The lid closes a servo's gear room and mounts the whole servo in its tray. Positions: x from the footprint's middle, z from the floor; mm.

1. It meets the case at z 26.7, outline 40.5 x 20.2. Four 2 mm screws come up at x ±17.8, y ±7.65, as far as z 33.9. The case's rim, 38.5 x 18.2 outside and cut away round the screws, stands up inside this part to z 27.5.
2. It rests on a tray at z 26.7, on a 48 x 10 hole pattern, with rubber mounts for 4.4 holes that slip in from the ends.
3. Output shaft, 6 across, at x -10.25: bearing 6 x 10 x 2.5, from z 36.5, 200 N.
4. Gear-pin bushes, undersides z 35.7: 6 x 2 at x 1.25, 220 N; 3.5 x 2 at x 10.25. Axes within 0.06.
5. Gears reach z 35.5; the output wheel is 17.1 across, up to z 32.6; the wheel at x 1.25 is 14.8 across, from z 33 up.
6. A lug on the shaft, 3 wide, reaching 8.3 from its axis, z 32.6 to 36.2, points to -x at neutral. Stop it at 95 degrees each way against 2 N m.
7. The arm turns above z 40.5.
8. A label, 10.8 x 16.2 x 0.1, is glued on top, centred at x 8.
9. 100,000 a year.

Bearing, pins, stops and mounting all load this part, so I mould it in PA6-GF30 with walls of about 1.2 mm. The roof thins to 0.6 mm over the edge of the centre pin's bush, beside the bump.

The ears are 2.3 mm thick, each with a sloping rib, and span 56.4 mm. Their 4.4 mm holes open to the tips through 2.5 mm slots, so the rubber mounts slip in sideways.

The bearing's seat and both bush seats are 0.02 mm tight. The bush bosses are joined to each other and to the walls, which spreads the 220 N at the centre pin.

Two posts with flat faces stop the lug. It touches them at a mean radius of about 6.7 mm, so each takes 2 / 0.0067 = 300 N over roughly 10 mm², or 30 MPa. The posts run into the side walls, and 1.3 mm cores keep them from sinking. Their sharp inner roots remain the place to test.

The screws cut their thread in 1.75 mm pilot holes, so no inserts are needed.

The part in CadQuery (millimetres):

```python
"""Lid."""

import math
import cadquery as cq

X_OUTPUT = -10.25
OUTPUT_CENTRES = 11.5
GEAR_CENTRES = 9
X_CENTRE = X_OUTPUT + OUTPUT_CENTRES  # the centre pin
X_FAR = X_CENTRE + GEAR_CENTRES  # the far pin
TRAVEL, OVERTRAVEL = 90, 5  # each way from neutral; the stops lie a little beyond
CASE_L, CASE_W = 40.5, 20.2  # at the seam with the case
Z_SEAM = 26.7
Z_SHOULDER = 36
WALL_DRAFT, DRAFT = 0.5, 1
WALL = 1.2
COVER_WALL = 1.1
LID_CORNER = 0.4
SHOULDER_R = 0.3
EDGE = 0.2
RIM_H, RIM_T, RIM_PLAY = 0.8, 0.95, 0.05  # height of the case's rim, the lid's wall outside it, and the play
LEAD_IN = 0.3
INNER_R = 0.4  # inside corners of the mouldings
PRESS_NYLON = 0.02
Z_PLATFORM, Z_ARC, Z_FRAME, Z_LABEL, Z_BOSS, Z_RING = 38.3, 37.4, 38.8, 38.6, 39.8, 40.1
DOME_D, DOME_BLEND, BOSS_D, RING_D, SHAFT_HOLE = 19.8, 1.5, 13.2, 11.3, 6.4
PLATFORM_W, X_PLATFORM_END, X_FRAME = 17.8, 14.7, 1.6
BUMP_D, BUMP_BLEND, ARC_D = 4.6, 0.3, 13
LABEL_L = 10.8
LABEL_W = 16.2
X_LABEL = 8
RECESS_MARGIN, RECESS_R = 0.2, 0.5
EAR_SPAN, EAR_W, EAR_T, EAR_R, EAR_BLEND, Z_EAR = 56.4, 19.6, 2.3, 2.2, 0.5, Z_SEAM  # the width is at the tips
MOUNT_L, MOUNT_W, MOUNT_D, MOUNT_SLOT = 48.4, 9.5, 4.4, 2.5  # standard servo mount, 48 x 10 nominal
RIB_L, RIB_H, RIB_FOOT, RIB_TOP = 6.6, 2, 1.2, 0.4
POST_FROM, Z_POST = 3.8, 33.1  # stop posts
POST_CORE, POST_CORE_X, POST_CORE_Y = 1.3, 5, 6.7  # cored against sink marks
BOSS_RIB = 1  # ties the centre bush's boss to the walls
SCREW_X = 17.8
SCREW_Y = 7.65
SCREW_HOLE = 2.1
SCREW_PILOT = 1.75
SCREW_BOSS = 4.2
WHEEL_3 = (0.4, 36, -0.5)  # module, teeth, and shift in modules
OUTPUT_WHEEL = (0.5, 33, -0.4)
Z_GEARS_TOP, PROUD = 35.5, 0.1  # the bushes stand proud of their bosses as thrust faces
END_FLOAT = 0.2
GEAR_ROOM = 0.3
BREAK = 0.1  # small margin: at the ends of the ears' blend, and round the wheel on the centre pin
CENTRE_BUSH, CENTRE_BOSS = 6, 9  # the outside of a gear pin's bush and that bush's boss
FAR_BUSH, FAR_BOSS = 3.5, 5.9
BUSH_L = 2
Z_LID_BUSH = Z_GEARS_TOP + END_FLOAT
BEARING_D, BEARING_W, BEARING_LAND = 10, 2.5, 8.8  # MR106, 218 N static
Z_UPPER_BEARING = 36.5
RING_RELIEF = 0.2
LUG_W = 3
LUG_H = 3.6
CORNERS = [(sx * SCREW_X, sy * SCREW_Y) for sx in (-1, 1) for sy in (-1, 1)]


def level(z, x=0, y=0):
    return cq.Workplane("XY", origin=(x, y, z))


def lean(height, angle=DRAFT):
    """How much a drafted size changes over this height, both sides together."""
    return 2 * height * math.tan(math.radians(angle))


def cone(x, y, z, r_bottom, r_top, height):
    return cq.Workplane(obj=cq.Solid.makeCone(r_bottom, r_top, height, cq.Vector(x, y, z)))


def outline(length, width, radius):
    return cq.Sketch().rect(length, width).vertices().fillet(radius).reset()


def room(length, width, boss_d):
    """The inside of a case part, less its four screw bosses."""
    # A round of boss_d about each case screw, run out square past its corner
    centres = [(x + math.copysign(boss_d / 2, x), y + math.copysign(boss_d / 2, y)) for x, y in CORNERS]
    patch = outline(2 * boss_d, 2 * boss_d, boss_d / 2)
    return cq.Sketch().rect(length, width).push(centres).face(patch, mode="s").reset()


def tip_radius(module, teeth, shift):
    return module * (teeth / 2 + 1 + shift)


z_room, z_ceiling, z_ear_top = Z_SHOULDER - WALL, Z_PLATFORM - WALL, Z_EAR + EAR_T
z_seat = Z_UPPER_BEARING + BEARING_W
lid = (
    level(Z_SEAM)
    .placeSketch(outline(CASE_L, CASE_W, LID_CORNER))
    .extrude(Z_SHOULDER - Z_SEAM, taper=WALL_DRAFT)
    .faces(">Z").edges().fillet(SHOULDER_R)
)

# Round gear cover, blended into the platform that runs on from it
z_foot = Z_SHOULDER - 2 * EDGE
plan = (
    cq.Sketch()
    .push([(X_OUTPUT, 0)]).circle(DOME_D / 2)
    .push([((X_OUTPUT + X_PLATFORM_END) / 2, 0)]).rect(X_PLATFORM_END - X_OUTPUT, PLATFORM_W)
    .clean()
    .reset().vertices("<X").fillet(DOME_BLEND)
    .reset().vertices(">X").fillet(LEAD_IN)
    .reset()
)
lid = lid.union(level(z_foot).placeSketch(plan).extrude(Z_PLATFORM - z_foot, taper=DRAFT))

# Raised frame round the label, with its bump over the centre pin, and the low arc over the far pin
inset = lean(Z_PLATFORM - z_foot) / 2
x_end = X_PLATFORM_END - inset
plan = (
    cq.Sketch()
    .push([((X_FRAME + x_end) / 2, 0)]).rect(x_end - X_FRAME, PLATFORM_W - 2 * inset)
    .push([(X_CENTRE, 0)]).circle(BUMP_D / 2)
    .clean()
    .reset().vertices("not (<Y or >Y)").fillet(BUMP_BLEND)
    .reset().vertices(">X").fillet(LEAD_IN - inset)
    .reset()
)
lid = (
    lid.union(level(Z_PLATFORM).placeSketch(plan).extrude(Z_FRAME - Z_PLATFORM, taper=DRAFT))
    .faces(">Z").edges().fillet(EDGE / 2)
)
platform_rim = cq.selectors.BoxSelector(
    (-CASE_L, -CASE_W, Z_PLATFORM - 0.01), (X_CENTRE - BUMP_D / 2 - EDGE, CASE_W, Z_PLATFORM + 0.01)
)
lid = lid.edges(platform_rim).fillet(EDGE)
lid = lid.union(cone(X_FAR, 0, Z_SHOULDER, ARC_D / 2, (ARC_D - lean(Z_ARC - Z_SHOULDER)) / 2, Z_ARC - Z_SHOULDER))
lid = lid.cut(
    level(Z_LABEL, X_LABEL)
    .placeSketch(outline(LABEL_L + 2 * RECESS_MARGIN, LABEL_W + 2 * RECESS_MARGIN, RECESS_R))
    .extrude(Z_FRAME - Z_LABEL)
)

# Stepped boss round the output shaft
lid = (
    lid.union(cone(X_OUTPUT, 0, Z_PLATFORM, BOSS_D / 2, (BOSS_D - lean(Z_BOSS - Z_PLATFORM)) / 2, Z_BOSS - Z_PLATFORM))
    .faces(">Z").edges().fillet(EDGE)
)
lid = (
    lid.union(level(Z_BOSS, X_OUTPUT).circle(RING_D / 2).extrude(Z_RING - Z_BOSS))
    .faces(">Z").edges().fillet(EDGE / 2)
)

# Ears, flush with the sides and blended into the end walls, with their open holes and ribs
x_root = CASE_L / 2 - LID_CORNER
half = [(EAR_SPAN / 2, EAR_W / 2), (x_root, CASE_W / 2), (-x_root, CASE_W / 2), (-EAR_SPAN / 2, EAR_W / 2)]
plan = (
    cq.Sketch()
    .polygon([*half, *[(-x, -y) for x, y in half], half[0]])
    .vertices("<X or >X").fillet(EAR_R)
    .reset()
)
lid = lid.union(level(Z_EAR).placeSketch(plan).extrude(EAR_T, taper=WALL_DRAFT))

x_wall = (CASE_L - lean(EAR_T + EAR_BLEND, WALL_DRAFT)) / 2
x_tip, z_tip = x_wall + EAR_BLEND, z_ear_top + EAR_BLEND
mid = EAR_BLEND * (1 - math.sqrt(0.5))
lid = lid.union(
    cq.Workplane("XZ")
    .moveTo(-x_tip, z_ear_top)
    .lineTo(x_tip, z_ear_top)
    .threePointArc((x_wall + mid, z_ear_top + mid), (x_wall, z_tip))
    .lineTo(-x_wall, z_tip)
    .threePointArc((-x_wall - mid, z_ear_top + mid), (-x_tip, z_ear_top))
    .close()
    .extrude(CASE_W / 2 - LID_CORNER - BREAK, both=True)
)
lid = lid.cut(level(Z_EAR).rarray(MOUNT_L, MOUNT_W, 2, 2).circle(MOUNT_D / 2).extrude(EAR_T))
lid = lid.cut(level(Z_EAR).rarray(EAR_SPAN, MOUNT_W, 2, 2).rect(EAR_SPAN - MOUNT_L, MOUNT_SLOT).extrude(EAR_T))


def rib_section(high, foot):
    return [(-foot / 2, z_ear_top), (foot / 2, z_ear_top), (RIB_TOP / 2, z_ear_top + high), (-RIB_TOP / 2, z_ear_top + high)]


rib = (
    cq.Workplane("YZ", origin=(CASE_L / 2 - EDGE, 0, 0))
    .polyline(rib_section(RIB_H, RIB_FOOT)).close()
    .workplane(offset=RIB_L + EDGE)
    .polyline(rib_section(0.05, RIB_TOP + 0.1)).close()
    .loft()
)
lid = lid.union(rib).union(rib.mirror("YZ"))

# Gear room, with the rebate for the middle case's rim
x_inner = X_PLATFORM_END - WALL
plan = (
    cq.Sketch()
    .push([(X_OUTPUT, 0)]).circle(DOME_D / 2 - WALL)
    .push([((X_OUTPUT + x_inner) / 2, 0)]).rect(x_inner - X_OUTPUT, PLATFORM_W - 2 * COVER_WALL)
    .clean()
    .reset()
)
space = (
    level(z_room - INNER_R)
    .placeSketch(plan)
    .extrude(z_ceiling - z_room + INNER_R, taper=DRAFT)
    .faces(">Z").edges().fillet(INNER_R)
)
depth = z_room - Z_SEAM
space = space.union(
    level(Z_SEAM)
    .placeSketch(room(CASE_L - 2 * WALL, CASE_W - 2 * WALL, SCREW_BOSS - EDGE - lean(depth, WALL_DRAFT)))
    .extrude(depth, taper=WALL_DRAFT)
    .faces(">Z").edges().fillet(INNER_R)
)
space = space.union(
    level(Z_SEAM)
    .placeSketch(room(CASE_L - 2 * RIM_T, CASE_W - 2 * RIM_T, SCREW_BOSS - EDGE))
    .extrude(RIM_H + RIM_PLAY)
)
space = space.union(level(z_room, X_FAR).circle(ARC_D / 2 - WALL).extrude(Z_ARC - Z_SHOULDER))

# The end wall is eased round the output wheel
wheel_r = tip_radius(*OUTPUT_WHEEL) + GEAR_ROOM
ease = lean(Z_POST - Z_SEAM, WALL_DRAFT)
space = space.union(
    cone(X_OUTPUT, 0, Z_SEAM, wheel_r + ease / 2, wheel_r, Z_POST - Z_SEAM).intersect(
        level(Z_SEAM, X_OUTPUT - CASE_W / 2)
        .rect(CASE_W + ease, 2 * (SCREW_Y - LEAD_IN) + ease)
        .extrude(Z_POST - Z_SEAM, taper=WALL_DRAFT)
    )
)

# Posts whose flat faces take the stop lug beyond each end of travel, buttressed along the walls
post_h = Z_PLATFORM - Z_POST
bearing_r = BEARING_D / 2 + LEAD_IN
wheel_r = tip_radius(*WHEEL_3) + GEAR_ROOM + BREAK
post = (
    level(Z_POST, X_OUTPUT)
    .transformed(rotate=(0, 0, 180 - TRAVEL - OVERTRAVEL))
    .moveTo(POST_FROM + CASE_W / 4, -(LUG_W + lean(LUG_H)) / 2 - OUTPUT_CENTRES / 2)
    .rect(CASE_W / 2, OUTPUT_CENTRES)
    .extrude(post_h, taper=-DRAFT)
    .cut(cone(X_OUTPUT, 0, Z_POST, bearing_r, bearing_r - lean(post_h) / 2, post_h))
    .cut(cone(X_CENTRE, 0, Z_POST, wheel_r, wheel_r - lean(post_h) / 2, post_h))
)
space = space.cut(post).cut(post.mirror("XZ"))
core_h = z_ceiling - Z_POST
for s in (-1, 1):
    space = space.union(
        cone(X_OUTPUT + POST_CORE_X, s * POST_CORE_Y, Z_POST, POST_CORE / 2, (POST_CORE - lean(core_h)) / 2, core_h)
    )
lid = lid.cut(space)

# Seat of the upper bearing
seat = level(Z_UPPER_BEARING, X_OUTPUT)
lid = (
    lid.union(seat.circle(BEARING_D / 2 + WALL).extrude(z_ceiling - Z_UPPER_BEARING))
    .union(seat.box(OUTPUT_CENTRES, CENTRE_BUSH, z_ceiling - Z_UPPER_BEARING, centered=(False, True, False)))
    .cut(seat.circle((BEARING_D - PRESS_NYLON) / 2).extrude(BEARING_W))
    .cut(cone(X_OUTPUT, 0, Z_UPPER_BEARING, BEARING_D / 2 + EDGE, BEARING_D / 2 - EDGE, 2 * LEAD_IN))
    .cut(level(z_seat, X_OUTPUT).circle(BEARING_LAND / 2).extrude(RING_RELIEF))
    .cut(level(z_seat, X_OUTPUT).circle(SHAFT_HOLE / 2).extrude(Z_RING - z_seat))
)

# Bosses for the two pin bushes, tied to each other and to the walls
z_boss = Z_LID_BUSH + PROUD
tie_l = GEAR_CENTRES + (ARC_D - WALL) / 2
plan = (
    cq.Sketch()
    .push([(X_CENTRE, 0)]).circle(CENTRE_BOSS / 2).rect(BOSS_RIB, PLATFORM_W - COVER_WALL)
    .push([(X_CENTRE + tie_l / 2, 0)]).rect(tie_l, FAR_BUSH)
    .push([(X_FAR, 0)]).circle(FAR_BOSS / 2)
    .clean()
    .reset()
)
lid = lid.union(level(z_boss).placeSketch(plan).extrude(z_ceiling - z_boss))
for x, bush in ((X_CENTRE, CENTRE_BUSH), (X_FAR, FAR_BUSH)):
    lid = lid.cut(level(z_boss, x).circle((bush - PRESS_NYLON) / 2).extrude(BUSH_L - PROUD))
    lid = lid.cut(cone(x, 0, z_boss, bush / 2 + EDGE, bush / 2 - EDGE, 2 * EDGE))

# Pilot holes for the case screws
for x, y in CORNERS:
    lid = lid.cut(cone(x, y, Z_SEAM, SCREW_PILOT / 2, (SCREW_PILOT - lean(depth, WALL_DRAFT)) / 2, depth))
    lid = lid.cut(cone(x, y, Z_SEAM, SCREW_HOLE / 2, SCREW_HOLE / 2 - LEAD_IN, 2 * LEAD_IN))

result = lid
```
